Two clamp halves grip the tube of a gym machine's actuator. This is the lower one, which also fills the machine's shroud below the drive.

Datum: axis and rear face of the drive, forwards.

- Tube: 45 mm.
- Upper half: meets this one at axis height, with 0.6 mm between them when tight. Four M5 x 20 screws stand at 82 and 142 mm, 29.5 mm to each side, heads 10.3 mm above the axis.
- Drum round the tube: up to 64.6 mm across, ending at 45.5 mm. On one side a wedge leaves it, down to 13 mm below the axis.
- Shroud: a trough 68 mm wide up to 74 mm, rim 20 mm and floor 53 mm below the axis. It should look filled.
- A sleeve snaps on from the front: 58.8 mm bore from 148.3 mm, with a 57.2 mm bead at 149.8 to 151.4 mm.
- Elsewhere, stay within 45 mm of the axis.
- No thrust, only clamping. Indoors, wiped down. 20,000 a year.

Clamp, trough filler and snap all fit one moulding in PA6-GF30, drawn downwards from the split.

- **Clamp.** The shell is 52.5 mm outside, 3.75 mm thick, and stops 0.3 mm short of axis height. The screws therefore pull it onto the tube, not onto the other half. Four hoops, 2.4 mm wide, and a spine stiffen it.
- **Nuts.** Hexagonal pockets open downwards, along the draw, and leave 4.5 mm of plastic above each nut.
- **Cradle.** A 3 mm shell of 35 mm inner radius clears the drum by 2.7 mm. Its edges stop 17 mm below the axis, 4 mm under the wedge.
- **Cheeks.** Two walls, about 3 mm thick and thinning to 2 mm at the bottom, stand 67 mm apart outside and curve down to 52 mm below the axis. They fill most of the trough's outline without a solid block.
- **Snap.** The last hoop is cut down, and carries a barb only 20 mm wide. The sleeve can spring oval over it and catches by 0.7 mm.

The model, in CadQuery:

```python
"""Lower collar."""

from math import cos, radians, tan
import cadquery as cq

HEIGHT = 52
DRAFT = 0.6
TUBE_D = 45
TUBE_R = TUBE_D / 2
WALL = 3
COLLAR_D, COLLAR_GAP, HOOP_D, HOOP_T, HOOP_X, HOOP_PITCH = 52.5, 0.6, 57.6, 2.4, 72, 27
COLLAR_END_X = HOOP_X + 3 * HOOP_PITCH
FLANGE_X = 61.7
FLANGE_T = 3.5
EAR_XS, EAR_Y, EAR_D, EAR_H, NUT_DEPTH = (82, 142), 29.5, 12, 10.3, 4.8
CRADLE_R, CRADLE_W, CRADLE_TOP, CHEEK_END_X = 35, 67, -17, 79
SLEEVE_X = 148.3
SNAP_R = 29.3
SNAP_W = 20
CATCH = 0.7
SLOPE = tan(radians(DRAFT))


def turned(*points):
    """A solid of revolution through (radius, place along the x axis) points."""
    return (
        cq.Workplane("XZ")
        .polyline([(x, r) for r, x in points])
        .close()
        .revolve(360, (0, 0, 0), (1, 0, 0))
    )


def collar_half():
    """Shell, hoops, spine and ears, above the split."""
    on_split = cq.Workplane("XY", origin=(0, 0, COLLAR_GAP / 2))
    end, low = COLLAR_END_X, SNAP_R - 2 * CATCH - 0.1
    ribs = (
        cq.Sketch()
        .push([(HOOP_X + k * HOOP_PITCH, 0) for k in range(4)])
        .rect(HOOP_T, HOOP_D + 4)
        .reset()
        .push([((FLANGE_X + 1 + end) / 2, 0)])
        .rect(end - FLANGE_X - 1, HOOP_T)
        .reset()
        .clean()
    )
    # the last hoop is lower, with a short barb over which the sleeve springs oval
    barb = turned(
        (0, end - 1.2), (SNAP_R, end - 1.2), (SNAP_R, end - 0.4), (SNAP_R - 1, end + 1.5), (0, end + 1.5)
    ).intersect(cq.Workplane("XY").box(3 * end, SNAP_W, 2 * HOOP_D))
    envelope = turned(
        (0, FLANGE_X), (HOOP_D / 2, FLANGE_X), (HOOP_D / 2, SLEEVE_X),
        (low, SLEEVE_X + 1), (low, end + 1.5), (0, end + 1.5),
    ).union(barb)
    shell = turned(
        (0, FLANGE_X + 1), (COLLAR_D / 2, FLANGE_X + 1), (COLLAR_D / 2, end), (0, end)
    ).intersect(on_split.box(3 * end, 2 * HOOP_D, HOOP_D, centered=(True, True, False)))
    ears = (
        on_split.pushPoints([(x, 0) for x in EAR_XS])
        .slot2D(2 * EAR_Y + EAR_D, EAR_D, 90)
        .extrude(EAR_H - COLLAR_GAP / 2, taper=1)
    )
    return (
        on_split.placeSketch(ribs)
        .extrude(HOOP_D / 2 + 1, taper=DRAFT)
        .intersect(envelope)
        .union(shell)
        .union(ears)
    )


def collar_bore():
    return turned((0, -20), (TUBE_R, -20), (TUBE_R, COLLAR_END_X + 40), (0, COLLAR_END_X + 40))


def behind(x):
    """The room behind a leaning plane through x."""
    leaning = cq.Plane(origin=(x, 0, 0), xDir=(0, 1, 0), normal=(1, 0, -SLOPE * 1.5))
    return cq.Workplane(leaning).rect(400, 400).extrude(-300)


def cradle_bay():
    """The room for drum and wedge above the cradle."""
    return (
        cq.Workplane("YZ", origin=(-40, 0, 0))
        .circle(CRADLE_R)
        .extrude(FLANGE_X + 45)
        .moveTo(0, CRADLE_TOP + CRADLE_W / 2)
        .rect(3 * CRADLE_W, CRADLE_W)
        .extrude(FLANGE_X + 45)
        .intersect(behind(FLANGE_X))
    )


top, half = -COLLAR_GAP / 2, CRADLE_W / 2
ear_places = [(x, y) for x in EAR_XS for y in (-EAR_Y, EAR_Y)]

cradle = (
    cq.Workplane("YZ")
    .circle(CRADLE_R + WALL)
    .extrude(1.5 * FLANGE_X, both=True)
    .intersect(behind(FLANGE_X + FLANGE_T))
)

# deck and two cheeks
channel = (
    cq.Workplane("YZ", origin=(-1, 0, 0))
    .polyline([
        (WALL + 0.3 - half, -WALL),
        (WALL - 0.3 - half, -HEIGHT - 6),
        (half - WALL + 0.3, -HEIGHT - 6),
        (half - WALL - 0.3, -WALL),
    ])
    .close()
    .extrude(CHEEK_END_X + 2)
)
cheeks = (
    cq.Workplane("YZ", origin=(-1, 0, 0))
    .rect(2 * CRADLE_W, 2 * HEIGHT + 10)
    .extrude(CHEEK_END_X + 2)
    .cut(channel)
)

sides = (
    cq.Workplane("XY")
    .center(-2 + (CHEEK_END_X + 4) / 2, 0)
    .rect(CHEEK_END_X + 4, CRADLE_W)
    .extrude(-HEIGHT - 2, taper=DRAFT)
)
outline = (
    cq.Workplane("XZ")
    .polyline([
        (0.6, -38.5), (0, top), (CHEEK_END_X, top),
        (CHEEK_END_X - 0.2, -EAR_H + 1), (76.5, -14), (71.5, -35),
    ])
    .spline([(60, -47.5), (38, -HEIGHT), (19, -48), (8, -41.5), (0.6, -38.5)], includeCurrent=True)
    .close()
    .extrude(CRADLE_W, both=True)
)

screw_holes = (
    cq.Workplane("XY", origin=(0, 0, -NUT_DEPTH))
    .pushPoints(ear_places)
    .eachpoint(cq.Solid.makeCone(2.7, 2.8, NUT_DEPTH))
)
# pockets for M5 nuts
nut_pockets = (
    cq.Workplane("XY", origin=(0, 0, -EAR_H - 8))
    .pushPoints(ear_places)
    .polygon(6, 2 * 4.2 / cos(radians(30)))
    .extrude(EAR_H + 8 - NUT_DEPTH, taper=DRAFT)
)

result = (
    cradle.union(cheeks)
    .intersect(sides)
    .intersect(outline)
    .union(collar_half().mirror("XY"))
    .cut(cradle_bay())
    .cut(collar_bore())
    .cut(screw_holes)
    .cut(nut_pockets)
)
```
